This cell holds the front lens of an oil immersion objective. Its tip stands in oil and is wiped with tissue and ethanol; no oil may pass the lens. If the tip hits a slide, metal must touch before glass. 2,000 a year.

Heights in mm above the tip:

- Lens: diameter 4.4, thickness 2.55, flat face down at 0.05 with a 0.35 bevel, dome of radius 2.6 above. Light comes from a point 0.40 below the tip, 32 degrees each side.
- Barrel: bore 15.0. The cell rests at 4.2 on a shim of 12.4 to 14.4 diameter, and a spacer of 13.0 bore clamps it from 5.0.
- Nose: opening 12.4, from 1.0 up. Its groove, 13.8 in diameter, holds an O-ring 12 x 1 at 2.55, sealing on the cell.
- The next cell hangs inside: diameter 7.4 at 2.5, widening to 10.0 at 3.8, then straight; height trimmed at assembly.

Oil, ethanol and wiping would wear a thin finish, so the cell is turned from stainless 304 and passivated. It is also ductile enough for a thin rim to be burnished over the lens's bevel. The program draws the rim burnished; it is turned upright, with the seat's 4.44 mm bore open to the tip, so that the 4.4 mm lens can enter from there. The rim leaves 3.7 mm open, the whole flat face, and stands 0.05 mm proud of the glass. Epoxy behind it fills the 0.02 mm round the lens and keeps oil out.

Above, a cone touches the dome on a 4.0 mm circle. The opening over it is 3.6 mm; the light leaves the dome about 2 × 2.49 × tan 32 = 3.1 mm wide.

The 12.2 mm neck leaves the O-ring 0.8 mm, so its cord is squeezed by a fifth.

A 14.97 mm flange, 0.8 mm thick, centres the cell in the bore and is clamped on the shim. Tip, flange and lens seat are turned in one chucking. The hollow lies 0.3 mm below the next cell, as room for trimming.

The part in FreeCAD (millimetres):

```python
"""Front cell, drawn as it is once the rim is burnished over the lens."""

import math
import FreeCAD as App
import Part
from FreeCAD import Vector

NOSE_Z = 1.0            # end of the nose's cone
FLANGE_Z = 4.2
FRONT_SPACER_Z = 5.0
EDGE = 0.15             # broken edge
BORE_D = 15.0           # centres the whole stack
CELL_D = BORE_D - 0.03
CEMENT = 0.04           # play of a lens in its seat, filled with epoxy that bears oil and ethanol
TIP_NECK_D = 12.2
FRONT_LENS = dict(d=4.4, clear=3.6, z=0.05, t=2.55, lower=0, upper=-2.6, bevel=0.35)      # set back behind the steel tip
TIP_D = 6.0                                         # flat that stands in the oil
SEAT_ANGLE = 50                                     # of the cone that backs the front lens's dome
NEST_D, NEST_TOP_D, NEST_GAP = 7.4, 10.0, 0.3       # the meniscus cell's cone hangs in the front cell
MENISCUS_CELL_Z = 2.5


def barrel(d, bottom, top, edge=EDGE):
    """A cylinder with both edges broken."""
    return [(d - 2 * edge, bottom), (d, bottom + edge), (d, top - edge), (d - 2 * edge, top)]


def dome_seat(lens):
    """The front cell's bore: the bezel burnished over the lens's bevel, the seat, and the cone that touches the dome."""
    seat, face, slope = lens["d"] + CEMENT, lens["d"] - 2 * lens["bevel"], math.radians(SEAT_ANGLE)
    apex = lens["z"] + lens["t"] + lens["upper"] * (1 - 1 / math.cos(slope))
    return ([(face, 0), (face, lens["z"]), (seat, lens["z"] + (seat - face) / 2)]
            + [(d, apex - d / 2 * math.tan(slope)) for d in (seat, lens["clear"])])


NEST_Z, CONE_H = MENISCUS_CELL_Z - NEST_GAP, (NEST_TOP_D - NEST_D) / 2
FRONT_CELL = (  # tip, neck, flange; lens seat, conical hollow
    [(TIP_D, 0), (TIP_NECK_D, NOSE_Z), (TIP_NECK_D, FLANGE_Z)] + barrel(CELL_D, FLANGE_Z, FRONT_SPACER_Z),
    dome_seat(FRONT_LENS) + [(FRONT_LENS["clear"], NEST_Z), (NEST_D, NEST_Z), (NEST_TOP_D + 2 * NEST_GAP, MENISCUS_CELL_Z + CONE_H),
                             (NEST_TOP_D + 2 * NEST_GAP, FRONT_SPACER_Z)])


def turned(outside, bore):
    """The blank of a round piece: its half section, revolved."""
    points = [Vector(d / 2, 0, z) for d, z in outside + bore[::-1]]
    section = Part.Face(Part.makePolygon(points + points[:1]))
    return section.revolve(Vector(0, 0, 0), Vector(0, 0, 1), 360)


result = turned(*FRONT_CELL)
Part.show(result)
```
